- This shaft drives the camera lift of a sewer crawler and must hold it up with the power off.
- Datum: the gearmotor's face, z along the shaft. Motor shaft: 4 mm, ends at z 16, with a 0.5 mm flat from z 4. It gives 0.5 N m at 36 rpm.
- Mating wheel: bronze, 32 teeth, module 1, throated for a single-start right-hand worm of 12 mm pitch diameter. Its axis crosses at z 23, 22 mm away.
- Wheel torque: 6 N m lifting, 9 N m when the head is caught.
- Radial bearings 7 x 14 x 3.5 at z 2.2 to 5.7 and 38.5 to 42. The far one goes on last, with nothing to back its inner ring.
- Thrust bearings, 7 mm bore, push inward at z 12 and, over a 0.2 mm shim, at z 31.5.
- Greased case, 14.8 mm bore.
- 200 a year.

The wheel settles the thread, which also holds without power. One start on a 12 mm pitch diameter has a lead angle of 4.8 degrees, which locks once friction exceeds about 0.08. The margin in grease needs a test under vibration.

The thread runs from z 17 to 29. The wheel's 17 mm tip radius crosses the worm's pitch line over 2√(17² - 16²) = 11.5 mm, so 12 mm covers the contact. The 14 mm tip clears the case by 0.4 mm.

A caught head pushes with 9 / 0.016 = 562 N along the shaft. Shoulders at z 12 and 31.5 pass that to the thrust bearings.

16MnCr5 is turned, then the thread is case-hardened and polished against the bronze, and the journals are ground. The far seat is 6.98 mm, so its bearing slides on and is bonded instead of pressed through its balls. The motor shaft enters a 4.02 mm bore, and an M3 set screw at z 14.4 bears on its flat.

The part in build123d (millimetres):

```python
"""Worm. Single start, right hand, case-hardened, with a radial and a thrust bearing at each end; its origin is the lift motor's face"""

import math
from build123d import *

LEAD = 0.5  # lead-in of seats and shaft ends
B687 = (7, 14, 3.5)
MOTOR_SHAFT_L = 16
MOTOR_PILOT = 2.2
LIFT_MOTOR = (4, 27, 30, 6)
LIFT_Y = 140
WORM_M = 1
WORM_D = 12
WORM_SHOULDERS = (12, 31.5)
WORM_THREAD = (17, 29)
WORM_SCREW_Z = 14.4
WORM_END = 42
WORM_START = MOTOR_PILOT
WORM_JOURNAL = B687[0] + 0.005
WORM_TAIL = (B687[0] - 0.02, WORM_END - B687[2] - LEAD)  # the far bearing goes on last and is bonded: its seat's diameter and start
LIFT_PLATE_Y = 117
UP = (0, 0, 1)
DOWN = (0, 0, -1)
LEFT = (1, 0, 0)


def spot(x, y, z, way=UP, first=None):
    """A place whose z axis points along way, and whose x axis points along first."""
    return Plane((x, y, z), x_dir=first or (LEFT if way[2] else UP), z_dir=way).location


def turned(*outline, mode=Mode.ADD):
    """Revolves a closed outline of (diameter, z) about the z axis of each active location."""
    add(Solid.revolve(Face(Wire.make_polygon([(d / 2, 0, z) for d, z in outline])), 360, Axis.Z), mode=mode)


def hole(*steps):
    """Cuts a stepped hole of (diameter, depth) at each active location."""
    closed = [(0, steps[0][1]), *steps] + ([(0, steps[-1][1])] if steps[-1][0] else [])
    turned(*[(d, -depth) for d, depth in closed], mode=Mode.SUBTRACT)


def plain(d, depth):
    hole((d, 0), (d, depth))


def drilled(d, depth):
    hole((d, 0), (d, depth), (0, depth + 0.3 * d))


WORM_LEAD, WORM_ROOT, WORM_TIP = math.pi * WORM_M, WORM_D - 2.5 * WORM_M, WORM_D + 2 * WORM_M
WORM_GAP = WORM_LEAD / 2 + 0.08 - 2.5 * WORM_M * math.tan(math.radians(20))  # width of the groove's floor
WORM_PHASE = LIFT_Y - LIFT_PLATE_Y - WORM_LEAD / 2  # where a groove crosses +x

start, (z0, z1), (near, far), journal, neck = WORM_START, WORM_THREAD, WORM_SHOULDERS, WORM_JOURNAL, WORM_ROOT - 0.3
flare, first = (WORM_TIP + 1 - WORM_ROOT) / 2 * math.tan(math.radians(20)), WORM_PHASE - 3 * WORM_LEAD
with BuildPart() as worm:
    turned((0, start), (journal - 0.6, start), (journal, start + 0.3), (journal, near), (neck, near), (neck, z0), (WORM_TIP, z0), (WORM_TIP, z1), (neck, z1), (neck, far), (journal, far),
           (journal, WORM_TAIL[1]), WORM_TAIL, (WORM_TAIL[0], WORM_END - 0.3), (WORM_TAIL[0] - 0.6, WORM_END), (0, WORM_END))
    section = Face(Wire.make_polygon([(d / 2, 0, first + z) for d, z in ((WORM_ROOT, -WORM_GAP / 2), (WORM_TIP + 1, -WORM_GAP / 2 - flare), (WORM_TIP + 1, WORM_GAP / 2 + flare), (WORM_ROOT, WORM_GAP / 2))]))
    turn = Solid.sweep(section, Wire([Edge.make_helix(WORM_LEAD, WORM_LEAD, WORM_D / 2, (0, 0, first))]), is_frenet=True)
    for k in range(1, 6):
        add(Pos(0, 0, k * WORM_LEAD) * turn, mode=Mode.SUBTRACT)
    with Locations(spot(0, 0, start, DOWN)):
        drilled(LIFT_MOTOR[0] + 0.02, MOTOR_SHAFT_L - start + 1.5)
    with Locations(spot(neck / 2, 0, WORM_SCREW_Z, LEFT)):
        plain(3, neck / 2)  # M3 for the set screw

result = worm.part
```
